The connector box of a robot base is closed by a removable sheet-steel panel, and metal dust must stay out of the joint. Positions are from the centre of the opening, across and up.

- Opening: 200 × 90 mm with 10 mm corner radii.
- Panel: 260 × 128 mm with 8 mm corner radii, 3 mm thick.
- Six M5 screws at (±115, ±56) and (-20, ±56) mm.
- The seat is a milled iron face.
- Tightened, the panel should stand 1 mm off the seat.
- Leads and plugs are drawn out through the opening in service and must not catch.
- 800 a year.

Between screws up to 135 mm apart, a 3 mm panel can't press hard on a stiff seal. I take soft closed-cell EPDM foam, 1.5 mm thick, which the screws squeeze by a third to the required 1 mm. Foam this soft doesn't stop a screw there. So, with the panel resting on the foam, each screw is turned only 5/8 of a turn after its head touches the panel, which is 0.5 mm at the M5 pitch of 0.8 mm, and thread locker keeps it in place.

The outside follows the panel. The inside is 216 × 98 mm, set back 8 mm at each end and 4 mm above and below the opening. A gasket laid slightly askew then doesn't hang into the way of the plugs. That leaves bands 22 mm wide at the ends and 15 mm along the long sides.

The screws pass through 5.5 mm holes, which also locate the gasket. Along the long sides there is still 4.25 mm of foam between a hole and the inner edge. A steel-rule die cuts everything in one stroke.

CAD program (CadQuery, mm):

```python
"""Panel gasket."""

import cadquery as cq

CLEAR = {3: 3.4, 4: 4.5, 5: 5.5, 6: 6.6, 8: 9, 10: 11, 16: 18}
GASKET = 1.5
HATCH = (200, 90)
BASE_HATCH_HOLES = [(x, y) for x in (-115, -20, 115) for y in (-56, 56)]
PANEL = (260, 128)


def tile(width, height, radius):
    return (
        cq.Workplane("XY")
        .box(width, height, GASKET, centered=(True, True, False))
        .edges("|Z")
        .fillet(radius)
    )


result = (
    tile(*PANEL, 8)
    .cut(tile(HATCH[0] + 16, HATCH[1] + 8, 10))
    .cut(
        cq.Workplane("XY")
        .pushPoints(BASE_HATCH_HOLES)
        .circle(CLEAR[5] / 2)
        .extrude(GASKET)
    )
)
```
